This is the working surface of a desktop robot arm, and it also holds the servo that turns the arm. Measured from the near left corner, four M4 posts carry it at (6, 6), (287, 6), (6, 276) and (287, 276) mm. The servo's shaft stands upright at (26, 21), and the same servo must also fit at (96, 21) and (176, 21). Its case is 40.4 × 20 mm with the shaft 10.1 mm from the lead's end, which points left. It hangs by ears that rest on top, with M3 screws on a 49.5 × 10 mm pattern.

Learners read positions from the shaft at (26, 21), in 10 mm steps out to at least 220 mm along both edges, and need a 200 mm square marked off. The stretched arm tilts the servo with 0.33 N·m, and with 2.16 N·m if it is stalled against this surface. Indoor use; 400 a year.

The piece needs a large flat face, accurate holes and a scale that can't rub off. Flat 3 mm MDF gives the face, and a laser cuts the holes and engraves the scale in one setting, with no tooling. The sheet is 293 × 282 mm, which leaves 6 mm from each post's centre to the edges.

Each servo window is 41.5 × 21 mm, about 1 mm over the case both ways, so that the servo can be tilted in past its lead. The ear holes are 4 mm. In the worse direction the tilting moment acts across the 10 mm pitch: 330 / 10 = 33 N, or 17 N on each of two screws. A stalled arm raises that to 108 N and may crack the sheet, so the control software must refuse points below it.

The grid has 24 × 24 squares of 10 mm with its origin at the first shaft. Its lines are 0.45 mm wide and 0.3 mm deep, leaving 2.7 mm of sheet below. Two 0.75 mm lines close the 200 mm square, and two outlined arrows show the axes' directions.

The part in build123d (millimetres):

```python
"""Upper deck."""

from build123d import *

T = 3  # thickness of the MDF sheet
M4_HOLE = 4.3
SERVO_L = 40.4
SERVO_AXIS = 10.1  # shaft from the lead's end
SERVO_MID = SERVO_AXIS - SERVO_L / 2
EAR_PITCH = (49.5, 10)
SERVO_WINDOW, WINDOW_R = (41.5, 21), 0.8  # leaves room to tilt the servo in
DECK_X, DECK_Y = 293, 282
POST_INSET = 6
GRID_ORIGIN = (26, 21)
GRID_PITCH, GRID_SIZE = 10, 240
GRID_LINES = GRID_SIZE // GRID_PITCH + 1
LINE_W, LINE_DEPTH = 0.45, 0.3
FIELD, FIELD_LINE_W = 200, 0.75  # two heavier lines mark off this square of the grid
STATIONS = (0, 70, 150)  # grid X of the shaft in each servo cut-out
DECK_EAR_HOLE = 4
ARROWS = (((151, 10), 0), ((11, 160), 90))  # tail and heading of the axis arrows
ARROW_L, ARROW_W = 10, 9
POSTS = [(x, y) for y in (POST_INSET, DECK_Y - POST_INSET) for x in (POST_INSET, DECK_X - POST_INSET)]
MAX_Z = (Align.CENTER, Align.CENTER, Align.MAX)


def servo_cutout(hole):
    """Window and ear holes of a standard servo: shaft at the origin, lead toward +x."""
    with BuildSketch(mode=Mode.PRIVATE) as cutout:
        with Locations((SERVO_MID, 0)):
            RectangleRounded(*SERVO_WINDOW, WINDOW_R)
            with GridLocations(*EAR_PITCH, 2, 2):
                Circle(hole / 2)
    return cutout.sketch


def arrow_face(tail, heading, grown):
    """One of the arrows that give the grid's directions."""
    neck, stem = ARROW_L / 2, ARROW_W / 5
    with BuildSketch(mode=Mode.PRIVATE) as arrow:
        with Locations(Location(tail, heading)):
            Polygon((0, -stem), (neck, -stem), (neck, -ARROW_W / 2), (ARROW_L, 0), (neck, ARROW_W / 2), (neck, stem), (0, stem), align=None)
        if grown:
            offset(amount=grown, kind=Kind.INTERSECTION)
    return arrow.sketch


def field_face(width):
    """The two far edges of the marked square, as one line of that width."""
    start, inner, outer = -width / 2, FIELD - width / 2, FIELD + width / 2
    with BuildSketch(mode=Mode.PRIVATE) as line:
        with Locations(GRID_ORIGIN):
            Polygon((inner, start), (outer, start), (outer, outer), (start, outer), (start, inner), (inner, inner), align=None)
    return line.sketch


with BuildPart() as deck:
    with BuildSketch():
        Rectangle(DECK_X, DECK_Y, align=Align.MIN)
        with Locations(*POSTS):
            Circle(M4_HOLE / 2, mode=Mode.SUBTRACT)
        with Locations(*[(GRID_ORIGIN[0] + x, GRID_ORIGIN[1]) for x in STATIONS]):
            add(servo_cutout(DECK_EAR_HOLE), rotation=180, mode=Mode.SUBTRACT)
    extrude(amount=T)
    with Locations((GRID_ORIGIN[0] + GRID_SIZE / 2, GRID_ORIGIN[1] + GRID_SIZE / 2, T)):  # the scale that the gripper's place is read by
        with GridLocations(0, GRID_PITCH, 1, GRID_LINES):
            Box(GRID_SIZE + LINE_W, LINE_W, LINE_DEPTH, align=MAX_Z, mode=Mode.SUBTRACT)
        with GridLocations(GRID_PITCH, 0, GRID_LINES, 1):
            Box(LINE_W, GRID_SIZE + LINE_W, LINE_DEPTH, align=MAX_Z, mode=Mode.SUBTRACT)
    with BuildSketch(Plane.XY.offset(T)):
        add(field_face(FIELD_LINE_W))
        for arrow in ARROWS:
            add(arrow_face(*arrow, LINE_W / 2))
            add(arrow_face(*arrow, -LINE_W / 2), mode=Mode.SUBTRACT)
    extrude(amount=-LINE_DEPTH, mode=Mode.SUBTRACT)

result = deck.part
```
